The sides and roof of a robot's control box. Positions are (distance from the back, height from mid-height), in mm.

- Back: 4 mm steel plate, 462 wide, 340 high, upper corners rounded to 22. A separate floor closes the bottom.
- Lid: its rim stands 240.4 from the back, which leaves a gap of 0.4 to the shell's edge. Its side walls lie outside the shell's planes with 1 mm of room; its top and bottom are flush with the shell's. It takes M4 screws at (253, ±130) on both sides.
- On one side: a 92 mm fan at (180, -105), screws on 82.5 square; machine socket at (100, 20), opening 90 x 40, screws 124 apart; pendant socket at (100, 100), 30 x 28, screws 64 apart; main switch at (190, 105), 28 x 48, screws 62 apart; mains cable grommet, 20.5 mm, at (70, -140).
- On the other: a grille of 140 x 87 at (165, 98), screws on 126 x 73.
- Oil mist and dust outside. 300 a year.

Two sides and the roof can be one strip of sheet, which leaves no seam along the upper corners. The seam round the lid's rim stays open. Across the top, where oil mist settles, the lid's roof meets the shell's edge to edge, 0.4 mm apart, and its bottom meets the floor in the same way. Down both sides, where the lid's walls lie outside the shell's, the gap is 1 mm. Oil-resistant adhesive tape, 30 mm wide, must cover the seam all round whenever the lid is on. The shell is 2 mm DC01, laser-cut with its openings and then rolled at both upper corners to an inside radius of 20 mm. Its outside then matches the back plate's 22 mm corners. It is welded to the back and painted with it.

The sheet ends just short of the lid's rim, 240 mm from the back, but the lid's screws lie 13 mm beyond. Four tabs, 30 mm wide and 22 mm long, reach out there under the lid's walls. 2 mm of sheet is too thin for an M4 thread, so each tab has a 6 mm hole for a blind rivet nut.

The fan gets an 88 mm opening. On the opposite side, six slots of 104 x 6 mm lie behind the grille; they pass air and keep the side stiffer than one large cut-out would.

CAD program (build123d, mm):

```python
"""Box shell. x = 0 is the back plate's rear face and the lid is toward -x, so a distance from the back is -x.
z = 0 is mid-height. The fan's side is -y, on the right as one faces the lid."""

from build123d import *

def grid(width, height, u=0, v=0):
    """The four corners of a hole pattern about (u, v)."""
    return [(u + a * width / 2, v + b * height / 2) for a in (-1, 1) for b in (-1, 1)]


def row(first, pitch, count):
    return [first + pitch * k for k in range(count)]


def shifted(points, u, v):
    return [(a + u, b + v) for a, b in points]


def sides(points):
    """The points and their mirror images in the first coordinate."""
    return [(s * u, v) for s in (-1, 1) for u, v in points]


CLEARANCE = {3: 3.4, 4: 4.5, 5: 5.5, 6: 6.6, 8: 9, 10: 11, 16: 18, 20: 22}
BOX_W, BOX_H, BOX_DEPTH, BOX_T, BOX_BACK_T, BOX_R = 462, 340, 240, 2, 4, 20
TAB_L, TAB_H, TAB_Z, RIVET_NUT_D = 22, 30, (-130, 130), 6
FAN = 92
FAN_HOLES = grid(82.5, 82.5)
FAN_AT = (-180, -105)
VENT = (140, 87, 5)
VENT_AT = (-165, 98)
FILTER = (110, 105, 8)
VENT_SLOTS = [(VENT_AT[0], VENT_AT[1] + z) for z in row(-30, 12, 6)]
PANEL = {  # on the fan's side: centre, size
    "Machine socket": ((-100, 20), (110, 56, 32)),
    "Pendant socket": ((-100, 100), (50, 44, 22)),
    "Main switch": ((-190, 105), (48, 64, 50)),
}
MAINS_HOLE = (-70, -140)
ADD = Mode.ADD
CUT = Mode.SUBTRACT
WAYS = {"+X": (1, 0, 0), "-X": (-1, 0, 0), "+Y": (0, 1, 0), "-Y": (0, -1, 0), "+Z": (0, 0, 1), "-Z": (0, 0, -1)}


def point(axis, at, u, v):
    """u and v are the other two coordinates, in the order x, y, z."""
    return {"X": (at, u, v), "Y": (u, at, v), "Z": (u, v, at)}[axis]


def facing(way, at, points=((0, 0),)):
    """Places whose own z points along the way."""
    return [Location(Plane(point(way[1], at, *p), (0, 1, 0) if way[1] == "X" else (1, 0, 0), WAYS[way])) for p in points]


def across(axis, at):
    return {"X": Plane.YZ, "Y": Plane.XZ, "Z": Plane.XY}[axis].offset(-at if axis == "Y" else at)


def outline(axis, at, corners):
    """A sketch across the axis; a corner's third number is its radius."""
    with BuildSketch() as flat:
        Polygon(*[c[:2] for c in corners], align=None)
        for c in corners:
            if len(c) > 2:
                fillet(flat.vertices().sort_by_distance((c[0], c[1], 0))[0], c[2])
    return across(axis, at) * flat.sketch


def rectangle(u0, u1, v0, v1, r=0):
    return [(u, v, r) if r else (u, v) for u, v in ((u0, v0), (u1, v0), (u1, v1), (u0, v1))]


def centred(width, height, r=0):
    return rectangle(-width / 2, width / 2, -height / 2, height / 2, r)


def bent(path, t, radii):
    """The section of a bent sheet whose thickness lies left of the path; radii: inside, one for each bend."""
    ways = [(Vector(*b) - Vector(*a)).normalized() for a, b in zip(path, path[1:])]
    near, far = [], []
    for p, a, b, r in zip(path, ways[:1] + ways, ways + ways[-1:], (0, *radii, 0)):
        q = Vector(*p) + Vector(-a.Y - b.Y, a.X + b.X) * (t / (1 + a.dot(b)))
        left = a.cross(b).Z > 0
        near.append((*p, r + t * left) if r else p)
        far.append((q.X, q.Y, r + t * (not left)) if r else (q.X, q.Y))
    return near + far[::-1]


def prism(axis, corners, start, end, mode=ADD):
    extrude(outline(axis, min(start, end), corners), abs(end - start), dir=WAYS["+" + axis], mode=mode)


def rounds(axis, d, start, end, points=((0, 0),), mode=ADD):
    with Locations(*facing("+" + axis, (start + end) / 2, points)):
        Cylinder(d / 2, abs(end - start), mode=mode)


def holes(axis, d, start, end, points=((0, 0),)):
    rounds(axis, d, start, end, points, CUT)


TAB_HOLES = [(-BOX_DEPTH - TAB_L / 2 - 2, z) for z in TAB_Z]
SOCKET_HOLES = [p for centre, size in PANEL.values() for p in shifted(sides([(size[0] / 2 + 7, 0)]), *centre)]
VENT_HOLES, FILTER_SCREWS = [grid(size[0] - 14, size[1] - 14) for size in (VENT, FILTER)]

y, z = BOX_W / 2, BOX_H / 2
with BuildPart() as shell:
    prism("X", bent([(y, -z), (y, z), (-y, z), (-y, -z)], BOX_T, [BOX_R, BOX_R]), -BOX_DEPTH, -BOX_BACK_T)
    for s in (-1, 1):
        for level in TAB_Z:
            low, high, tip = level - TAB_H / 2, level + TAB_H / 2, -BOX_DEPTH - TAB_L
            prism("Y", [(-BOX_DEPTH, low), (-BOX_DEPTH, high), (tip, high, 5), (tip, low, 5)], s * (y - BOX_T), s * y)
    holes("Y", RIVET_NUT_D, -y, y, TAB_HOLES)
    holes("Y", FAN - 4, -y, 0, [FAN_AT])
    holes("Y", CLEARANCE[4], -y, 0, shifted(FAN_HOLES, *FAN_AT) + SOCKET_HOLES)
    holes("Y", 20.5, -y, 0, [MAINS_HOLE])
    for centre, size in PANEL.values():
        prism("Y", [(u + centre[0], v + centre[1], r) for u, v, r in centred(size[0] - 20, size[1] - 16, 3)], -y, 0, CUT)
    for x, level in VENT_SLOTS:
        prism("Y", rectangle(x - 52, x + 52, level - 3, level + 3, 2.9), y - BOX_T, y, CUT)
    holes("Y", CLEARANCE[4], 0, y, shifted(VENT_HOLES, *VENT_AT))

result = shell.part
```
